An electric actuator raises a robot's towing arm. At each end its eye is held between two ears that stand on a flat steel face. All four ears are to be one part.

- Actuator eye: 20 mm wide, 22 mm across, for a 10 mm pin.
- The pin's axis lies 15 mm above the flat face.
- The two ears of a pair stand 21 mm apart.
- Thrust: up to 3,000 N, push or pull, shared by the pair. At one end it runs almost parallel to the face, at the other up to 43° from square to it.
- The eye turns a little on its pin at every lift.
- The pin must slide in by hand through both ears.
- Dry, indoors. 400 ears a year.

Each ear takes 1,500 N, and the hard case is thrust parallel to the face, which tries to fold the ear over along its length. The moment at the foot is 1,500 x 15 = 22.5 N m. A foot 26 mm long in 6 mm plate carries that at 33 MPa, and gives the weld a good length.

From the foot the ear narrows slightly to a rounded top, 11 mm above the pin, which leaves 6 mm of steel over the finished hole. Bearing pressure on the pin is 1,500 / (6 x 10) = 25 MPa.

The profile is flat and has no bends, so S235 plate is laser cut and welded on. Welding pulls a pair of ears slightly out of line. The holes are therefore finished together afterwards, and the pin then slides through both. Holes cut at the finished 10 mm would leave the reamer nothing to cut. So the program draws them at 9 mm for the laser, and the welded pair is then drilled and reamed to 10 mm in one clamping.

CAD program (CadQuery, mm):

```python
"""Clevis lug. The origin is on the pin's axis, midway through the ear's thickness; the flat face lies at z = -15."""

import cadquery as cq

CLEVIS_H, CLEVIS_T, CLEVIS_R, CLEVIS_FOOT = 15, 6, 11, 26
EYE_D, EYE_STOCK = 10, 1  # the finished hole; left on its diameter for drilling and reaming the welded pair

lug = (
    cq.Workplane("XZ")
    .polyline([(-CLEVIS_FOOT / 2, -CLEVIS_H), (CLEVIS_FOOT / 2, -CLEVIS_H), (CLEVIS_R, CLEVIS_R), (-CLEVIS_R, CLEVIS_R)])
    .close()
    .extrude(CLEVIS_T / 2, both=True)
    .edges("|Y and >Z")
    .fillet(10)
    .faces("<Y")
    .workplane(origin=(0, 0, 0))
    .hole(EYE_D - EYE_STOCK)  # as the laser cuts it
)

result = lug
```
